The deck of an outdoor robot is screwed to a welded hull full of electronics. This seal keeps rain and dust out of the joint, and the deck comes off now and then for service.

- The deck's underside has a groove 6.5 mm wide and 2.4 mm deep.
- The groove's middle line is a rectangle of 186 × 746 mm with corners of 7 mm radius.
- The hull's top is milled flat, and the deck seats on it metal to metal, so the groove's depth is all the height there is.
- All deck screws lie outside the groove.
- Protection wanted: IP65, in sun, frost and rain.
- Needed: 25 a year.

Since the deck stops on metal, the seal's thickness alone sets its squeeze. A 3 mm sheet in a 2.4 mm groove is squeezed by a fifth, whatever the screws' torque.

Rubber does not shrink in volume, so the groove must have room for it to spread. The strip is 4.5 mm wide: 4.5 × 3 = 13.5 mm² in a groove of 6.5 × 2.4 = 15.6 mm², or 87 % full. That leaves 1 mm free on each side and lets the deck close fully.

The material is EPDM, which stands sun, ozone and frost. The gasket is cut by laser as one closed ring, 190.5 × 750.5 mm outside, so there is no joint to leak at a corner. At 25 a year a cutting die would not pay. The ring's corners follow the groove's, with radii of 9.25 mm outside and 4.75 mm inside.

The model, in OpenSCAD:

```openscad
// Deck gasket.

$fn = 96;

GASKET = 3;
HULL_IN = 90;

eps = 0.01;

function pair(size, about = 0) = [about - size, about + size];

module oblong(xs, ys, r) {
    offset(r = r)
        translate([xs[0] + r, ys[0] + r])
            square([xs[1] - xs[0] - 2 * r, ys[1] - ys[0] - 2 * r]);
}

// The line of the deck's gasket, inside all its screws.
module deck_seal(more) {
    oblong(pair(HULL_IN + 3 + more), [-241 - more, 505 + more], 7 + more);
}

difference() {
    linear_extrude(GASKET)
        deck_seal(2.25);
    translate([0, 0, -eps])
        linear_extrude(GASKET + 2 * eps)
            deck_seal(-2.25);
}
```
